In each end of a cable chain, three bars drawn together by studs grip two rows of leads. Design the middle bar, which holds half of every lead; the outer bars hold the other halves. 24 a year.

Datum: the chain's centre. Leads are given as diameter at place across the chain.

- Row A, 9 to one side: 8 at -34, 7 at -25, 6 at -17, 8 at -8.5, 8 at 8.5, 8 at 18, 3.8 at 27, 3.8 at 34.
- Row B, 8 to the other side: 11.5 at -31, 13.5 at -15, 3.5 at 7, 12.5 and 18, 5 at 25 and 33.
- Studs: M5 at -42, 0 and 42.
- Room: 96 across, 24 along the leads.
- Leads must not creep as the chain moves. Two carry welding current and run warm; some are water and gas hoses.

The bar parts where the leads' centres lie, so it is 17 thick and each lead sits in half a round seat. The seats are 6 % smaller than the leads, which grips rubber firmly without closing the hoses.

Phenolic laminate suits it: it insulates, and it stays stiff beside warm welding cable where a soft plastic would creep and let go. The seats are drilled as whole holes before the bar's faces are milled down to their centres, so every seat comes out a true half.

At 95 x 18 it slips into the 96 x 24 space, and 18 along the leads gives each a long grip. The walls between seats are 1.9 or more, and 1.5 beside one stud. Between the two rows at least 7.8 remains behind the thickest cables, so the bar doesn't bend between its studs. The studs pass through 5.5 holes.

CAD program (build123d, mm):

```python
"""Middle clamp bar."""

from build123d import *

X = (1, 0, 0)
Y = (0, 1, 0)
ON = (Align.CENTER, Align.CENTER, Align.MIN)
CUT = Mode.SUBTRACT
CLEAR = {3: 3.4, 4: 4.5, 5: 5.5, 6: 6.6, 8: 9, 10: 11, 12: 13.5}
CHAIN_FOOT = 25.5
FOOT_T = 5
OUTER_ROW, INNER_ROW, HOSE_D, CONDUIT_D = -9, 8, 8, 3.8
LANES = {"hot wire": (11.5, INNER_ROW, -31), "weld": (13.5, INNER_ROW, -15), "home": (3.5, INNER_ROW, 7), "in limit": (3.5, INNER_ROW, 12.5), "out limit": (3.5, INNER_ROW, 18),
         "feeder 2": (5, INNER_ROW, 25), "feeder 1": (5, INNER_ROW, 33), "bond": (8, OUTER_ROW, -34), "roll power": (7, OUTER_ROW, -25), "roll encoder": (6, OUTER_ROW, -17),
         "water": (HOSE_D, OUTER_ROW, -8.5), "return": (HOSE_D, OUTER_ROW, 8.5), "gas": (HOSE_D, OUTER_ROW, 18), "conduit 2": (CONDUIT_D, OUTER_ROW, 27), "conduit 1": (CONDUIT_D, OUTER_ROW, 34)}
GRIP_L = 18
GRIP_W = 95
GRIP_STUDS = (-42, 0, 42)
GRIP_SQUEEZE = 0.06
GRIP_LEVELS = (FOOT_T - CHAIN_FOOT, OUTER_ROW, INNER_ROW, CHAIN_FOOT - FOOT_T)


def block(xs, ys, zs, mode=Mode.ADD):
    with Locations((xs[0], ys[0], zs[0])):
        Box(xs[1] - xs[0], ys[1] - ys[0], zs[1] - zs[0], align=Align.MIN, mode=mode)


def boss(spots, way, d, length, mode=Mode.ADD):
    with Locations(*[Plane(p, z_dir=way).location for p in spots]):
        Cylinder(d / 2, length, align=ON, mode=mode)


def hole(spots, way, d, depth):
    boss(spots, way, d, depth, CUT)


def grip_hole(d):
    return round(d * (1 - GRIP_SQUEEZE), 1)


k = 1

low, high = GRIP_LEVELS[k:k + 2]
with BuildPart() as part:
    block((low, high), (-GRIP_L / 2, GRIP_L / 2), (-GRIP_W / 2, GRIP_W / 2))
    for d, row, z in LANES.values():
        if row in (low, high):
            hole([(row, -GRIP_L / 2, z)], Y, grip_hole(d), GRIP_L)
    hole([(low, 0, z) for z in GRIP_STUDS], X, CLEAR[5], high - low)

result = part.part
```
